Design the upper suspension link of a rover's wheel. It also carries the foot of the damper.

- Inner hinge at y = 0, outer hinge at y = 80 mm, both on 3 mm pins along x. The lugs they pass through are 31.6 mm wide and turn on the pins.
- The damper's eye is at y = 48, on the hinge line, 12 mm to one side of the middle. It sits on an M3 screw held by the link beside it. On some axles it stands ahead of the middle, on others behind.
- The damper's foot, 9 mm across, hangs 5 mm below the hinge line.
- The drive shaft runs below; 16 mm under the hinge line is free.
- The link swings about 13° up and down.
- Worst load: 250 N down at the damper's eye when the rover lands.
- Sun, sand, 0 to 50 °C. Six pieces.

The damper hangs on one leg only, so that leg must take the landing alone. Supported at both hinges, it sees 250 x 48 x 32 / 80 = 4800 N mm under the screw.

I make an H: two solid legs, 8 mm thick and 32 mm apart inside, joined by webs at y = 16 and 64 that leave the damper's foot free between them. The legs are 7.6 mm deep at the hinges and grow to 11 mm for 12 mm on either side of the damper. With the 3.3 mm screw hole taken off, that gives 31 MPa in bending, within what printed PA12 bears for a knock.

Both legs are bored for the screw, so one shape serves dampers ahead of the axle or behind it. The webs carry three 4.8 mm holes each.

The hinge bores are reamed to 3 mm, so that the pin stays still in the link and turns in the lugs.

CAD program (CadQuery, mm):

```python
"""Upper wishbone."""

import cadquery as cq

PITCH, BEAM_W, BEAM_T = 8, 7.6, 8
BEAM_R = BEAM_W / 2
PIN_HOLE = 4.8
M3_CLEAR = 3.3
LEAD_IN = 0.4
ARM_L = 80
HINGE_D = 3
ARM_X = 20
ARM_WEBS = (16, 64)
ARM_SHOCK = 48
ARM_BELLY = (11, 12)  # the upper legs are this deep, for so far on either side of the damper


def both(size):
    return -size, size


def wishbone_frame():
    """Two legs and two perforated cross webs; y = 0 is the inner pivot."""
    frame = (
        cq.Workplane("XY")
        .pushPoints([(0, y) for y in ARM_WEBS])
        .rect(2 * ARM_X - BEAM_T, BEAM_W)
        .extrude(BEAM_R, both=True)
    )
    for x in both(ARM_X):
        leg = (
            cq.Workplane("YZ", origin=(x, 0, 0))
            .pushPoints([(ARM_L / 2, 0)])
            .slot2D(ARM_L + BEAM_W, BEAM_W)
            .extrude(BEAM_T / 2, both=True)
        )
        frame = frame.union(leg)
    pins = (
        cq.Workplane("XY")
        .pushPoints([(x, y) for x in (-PITCH, 0, PITCH) for y in ARM_WEBS])
        .circle(PIN_HOLE / 2)
        .extrude(BEAM_R, both=True)
    )
    hinges = (
        cq.Workplane("YZ")
        .pushPoints([(0, 0), (ARM_L, 0)])
        .circle(HINGE_D / 2)
        .extrude(ARM_X + BEAM_T / 2, both=True)
    )
    return (
        frame.cut(pins)
        .cut(hinges)
        .faces("<X or >X")
        .edges(cq.selectors.RadiusNthSelector(0))
        .chamfer(LEAD_IN)
    )


def make_upper_wishbone():
    """Its legs are solid, and deepest where the damper bears."""
    depth, reach = ARM_BELLY
    back = [(BEAM_R, BEAM_R), (ARM_SHOCK - reach, depth / 2), (ARM_SHOCK + reach, depth / 2), (ARM_L - BEAM_R, BEAM_R)]
    arm = wishbone_frame()
    for x in both(ARM_X):
        belly = (
            cq.Workplane("YZ", origin=(x, 0, 0))
            .polyline([*back, *((y, -z) for y, z in back[::-1])])
            .close()
            .extrude(BEAM_T / 2, both=True)
        )
        arm = arm.union(belly)
    damper_hole = (
        cq.Workplane("YZ")
        .pushPoints([(ARM_SHOCK, 0)])
        .circle(M3_CLEAR / 2)
        .extrude(ARM_X + BEAM_T, both=True)
    )
    return arm.cut(damper_hole)


result = make_upper_wishbone()
```
